First link of a robot's left arm, from shoulder to elbow; ten a year, indoors. Datum is the shoulder axis, with x outboard, y along the link and z up. The shoulder servo ends in two discs of 20 mm, at x = -22.5 and 15.5, with four M3 threads each on a 14 mm circle; one disc can shift 0.3 mm outward, and the case between them sweeps a radius of 14.6 mm. The elbow servo's axis is parallel, at y = 60, z = 28.5. Its case spans x = -19 to 12 and is 24.7 mm wide, its tail ends at z = -6.5, and it has M2 holes in both sides at z = -0.5, 20.5 apart. Two sockets, each 9.8 mm wide and 4.9 high, lie side by side in its outboard face at z = 12.5, 10.2 apart. The forearm folds to 2° past parallel, where its underside comes down to z = 12.2 over the shoulder axis. The elbow servo's lead and four more, 2.4 mm thick and with plugs up to 10 x 5, pass the shoulder axis on the outboard side and go on to the elbow. They come up to the axis from below, and the link swings from 4° below level up and over to 180°. The shoulder gives 1.57 N m, and 4.9 at stall.

The link is a fork at one end and a servo pocket at the other. Sintered PA12 makes both with the cable duct in one piece, which no mould would do cheaply for ten a year.

The cheeks stand at x = -22.5 and 15.8, so the fork is 0.3 mm wider than the discs, and its screws draw the loose disc out to meet it. A raised arc in each cheek seats its disc. The fork is open to y = 16, clear of the servo's sweep.

The bar is 22 mm high, so its top at z = 11 stays 1.2 mm under the folded forearm. The inboard cheek, 6.5 mm thick, could take a stalled shoulder alone: where the disc screws' counterbores weaken it most, 4.9 N m / 358 mm³ = 14 MPa, against some 45 for sintered PA12. That lets the outboard cheek be hollow. Its duct, 7.7 x 17 mm, passes the largest plug, and is open round the axis where the leads swing.

The elbow servo drops in from above and is screwed from both sides, since its torque works on a short tail.

The part in CadQuery (millimetres):

```python
"""Left upper arm."""

import math
import cadquery as cq

FIT = 0.3
SKIN = 2.5
LEAD = 0.4  # lead-in chamfer
M2_CLEAR = 2.3
M3_CLEAR = 3.3
M2_HEAD = 4.5
M3_HEAD = 6.1
SERVO_TAIL = 35
SERVO_HALF_W = 12.35
SERVO_HALF_H = 15.5
SERVO_SCREW_FAR = 29
SERVO_SCREW_Y = 10.25
SERVO_SOCKET_Y = 5.1
SERVO_SOCKET = (4.9, 9.8)
PLUG_HALF = SERVO_SOCKET_Y + SERVO_SOCKET[1] / 2 + FIT  # the way that both plugs need
DISC_D = 20
DISC_FACE = 19
DISC_CIRCLE = 14
IDLER_FACE = DISC_FACE + FIT
CRADLE_R, CRADLE_H, CRADLE_FROM, CRADLE_HALF = 13, 1.2, 5, 10.2  # the arc in each cheek that its disc seats in
DISC_GRIP, CASE_GRIP = 3, 2  # wall under a disc screw and under a case screw
POCKET_HALF = SERVO_HALF_W + FIT
ARM_HALF, ARM_EDGE, SERVO_X, FORK_FLOOR = 29, 0.8, -3.5, 16
SERVO_SIDES = (SERVO_X - SERVO_HALF_H - FIT, SERVO_X + SERVO_HALF_H)
FORK = (SERVO_X - DISC_FACE, SERVO_X + IDLER_FACE)
DUCT_X, DUCT_HALF = (FORK[1] + DISC_GRIP, ARM_HALF - SKIN), 8.5
UPPER_R, UPPER_L, ELBOW_Y, ELBOW_Z = 11, 77, 60, 28.5


def both(half, middle=0):
    return (middle - half, middle + half)


def circle_of(count, d, start=0):
    return [(d / 2 * math.cos(a), d / 2 * math.sin(a)) for a in (math.radians(start + 360 * k / count) for k in range(count))]


def block(x, y, z):
    return cq.Workplane("XY", origin=(x[0], y[0], z[0])).box(x[1] - x[0], y[1] - y[0], z[1] - z[0], centered=False)


def posts(x, spots, d, length):
    """Cylinders along x, from the (y, z) spots; length is signed."""
    return cq.Workplane("YZ", origin=(x, 0, 0)).pushPoints(spots).circle(d / 2).extrude(length)


def pocket(x, y, z):
    """A square pocket that opens upward, with a lead-in."""
    mouth = cq.Plane(origin=(sum(x) / 2, sum(y) / 2, z[1]), xDir=(1, 0, 0), normal=(0, 0, -1))
    lead = cq.Workplane(mouth).rect(x[1] - x[0] + 2 * LEAD, y[1] - y[0] + 2 * LEAD).extrude(LEAD, taper=45)
    return block(x, y, z).union(lead)


def screw_holes(body, seat, spots, way, clear, grip, head, room):
    """Clearance holes that run along way from the seats of the heads, and counterbores back from there."""
    return body.cut(posts(seat, spots, clear, way * grip)).cut(posts(seat, spots, head, -way * room))


DISC_SCREWS = circle_of(4, DISC_CIRCLE, 45)


def disc_holes(body, face, way, thickness, centre=3):
    """Four counterbored holes and the centre hole, in a cheek that lies on a servo disc at face."""
    body = screw_holes(body, face + way * DISC_GRIP, DISC_SCREWS, -way, M3_CLEAR, DISC_GRIP, M3_HEAD, thickness)
    return body.cut(posts(face, [(0, 0)], centre, way * thickness))


def cradle(face, way):
    """An arc that stands in from a cheek, on the side toward its link. The fork goes on until the disc seats in it."""
    return (
        cq.Workplane("YZ", origin=(face, 0, 0))
        .circle(CRADLE_R)
        .circle((DISC_D + FIT) / 2)
        .extrude(-way * CRADLE_H)
        .intersect(block(both(ARM_HALF), (CRADLE_FROM, CRADLE_FROM + CRADLE_R), both(CRADLE_HALF)))
    )


def link_bar(x, length, r):
    """A bar that is rounded about its joint, with broken edges."""
    return (
        cq.Workplane("YZ", origin=(x[0], 0, 0))
        .moveTo(0, -r)
        .lineTo(length, -r)
        .lineTo(length, r)
        .lineTo(0, r)
        .threePointArc((-r, 0), (0, -r))
        .close()
        .extrude(x[1] - x[0])
        .faces("|X")
        .edges()
        .chamfer(ARM_EDGE)
    )


def forked_bar(length, r, gap):
    """A link's body, and its two cheeks with their holes for the servo discs."""
    body = link_bar(both(ARM_HALF), length, r).cut(block(both(ARM_HALF), gap, both(r)))
    for x in ((-ARM_HALF, FORK[0]), (FORK[1], ARM_HALF)):
        body = body.union(link_bar(x, length, r))
    body = disc_holes(body, FORK[0], -1, ARM_HALF)
    return disc_holes(body, FORK[1], 1, ARM_HALF)


def make_left_upper_arm():
    floor = ELBOW_Z - SERVO_TAIL - FIT
    arm = (
        forked_bar(UPPER_L, UPPER_R, both(FORK_FLOOR))
        .cut(block(FORK, (FORK_FLOOR + 6, ELBOW_Y - POCKET_HALF - 4), (floor, UPPER_R)))
        .cut(pocket(SERVO_SIDES, both(POCKET_HALF, ELBOW_Y), (floor, UPPER_R)))
        .cut(block(DUCT_X, (-UPPER_R, ELBOW_Y + PLUG_HALF), both(DUCT_HALF)))
        .cut(block(DUCT_X, (-UPPER_R, DUCT_HALF), both(UPPER_R)))  # open round the axis, for the leads' swing
        .cut(block(DUCT_X, (0, UPPER_R), (-UPPER_R, 0)))
        .cut(block((SERVO_SIDES[1], DUCT_X[1]), both(PLUG_HALF, ELBOW_Y), (3, UPPER_R)))
    )
    spots = [(y, ELBOW_Z - SERVO_SCREW_FAR) for y in both(SERVO_SCREW_Y, ELBOW_Y)]
    for side, way, gap in ((SERVO_SIDES[0], 1, FIT), (SERVO_SIDES[1], -1, 0)):
        seat = side - way * (CASE_GRIP - gap)
        arm = screw_holes(arm, seat, spots, way, M2_CLEAR, CASE_GRIP, M2_HEAD, ARM_HALF)
    for face, way in zip(FORK, (-1, 1)):
        arm = arm.union(cradle(face, way))
    return arm


result = make_left_upper_arm()
```
